- Joins a valve's stem, end to end, to an extension rod of the same section, so that a handle can turn the valve.
- Both are 8 mm across with 20 serrations: 65° vees that meet on a 7 mm circle, root 7.2 mm.
- Measured from the cartridge's shoulder, the stem ends at 22 mm and the rod begins there.
- The rod is fixed in the coupling for good. The stem slips in blind, on site, at least 8 mm deep.
- Room: a fixed bore of 18 mm. The cartridge's thread ends at 9 mm, and another turning part comes as near as 32 mm.
- Torque up to 6 N m, either way, and no side load.
- 12,000 a year, in a damp cavity with a stem at up to 70 °C.

Since both shafts have the same section, one serration right through serves both. The part is drilled 7.3 mm, parted from C360 brass bar and broached in one pass. It is alike at both ends, so it can't be fitted the wrong way round.

Its 20 mm length lies from 10 to 30 mm and fits between the cartridge's thread and the turning part. The stem gets 12 mm of it and the rod 8 mm. Less the lead-in, the shorter joint bears on 20 teeth × 7.4 mm × 0.35 mm, or 52 mm², at a radius of 3.8 mm: 30 MPa at 6 N m.

A 12 mm outside leaves nearly 2 mm of wall over the teeth and 3 mm of air all round. The socket's teeth have 0.05 mm of flank play so that it slips on. At the rod's end retaining compound fills that play and holds the rod for good, while the teeth carry the torque. A 60° lead-in, 8.3 mm wide at the mouth, helps it find a stem that the fitter can't see.

The model, in CadQuery:

```python
"""Stem coupling, from its valve end, which lies 10 mm from the cartridge's shoulder. z points toward the rod."""

import math
import cadquery as cq

EDGE = 0.3
STEM_TEETH = 20
STEM_VEE = 65
STEM_VEE_D = 7
SOCKET_BORE, SOCKET_ROOT_D, SOCKET_MOUTH_D, FLANK_PLAY = 7.3, 8.1, 8.3, 0.05
COUPLING_D = 12
COUPLING_L = 20


def polar(r, degrees):
    return r * math.cos(math.radians(degrees)), r * math.sin(math.radians(degrees))


def serration(inner_d, outer_d, play=0):
    """Corners of the stem's serration between two diameters, with teeth thicker by play."""
    step, slope = 360 / STEM_TEETH, math.tan(math.radians(STEM_VEE / 2))
    flank = [(d / 2, step / 2 - math.degrees(((d - STEM_VEE_D) * slope - play) / d)) for d in (outer_d, inner_d)]
    tooth = [(r, -angle) for r, angle in reversed(flank)] + flank
    return [polar(r, k * step + angle) for k in range(STEM_TEETH) for r, angle in tooth]


# serrated right through, alike at both ends
bore = cq.Workplane("XY").circle(SOCKET_BORE / 2).extrude(COUPLING_L)
teeth = (
    cq.Workplane("XY")
    .polyline(serration(SOCKET_BORE, SOCKET_ROOT_D, FLANK_PLAY))
    .close()
    .extrude(COUPLING_L)
)

# 60 degree lead-in
lead_in = (
    cq.Workplane("XZ")
    .polyline([(0, 0), (SOCKET_MOUTH_D / 2, 0), (0, SOCKET_MOUTH_D / 2 * math.sqrt(3))])
    .close()
    .revolve(360, (0, 0, 0), (0, 1, 0))
)

coupling = (
    cq.Workplane("XY")
    .circle(COUPLING_D / 2)
    .extrude(COUPLING_L)
    .faces("<Z or >Z")
    .edges()
    .chamfer(EDGE)
    .cut(bore)
    .cut(teeth)
    .cut(lead_in)
    .cut(lead_in.mirror("XY", (0, 0, COUPLING_L / 2)))
)

result = coupling
```
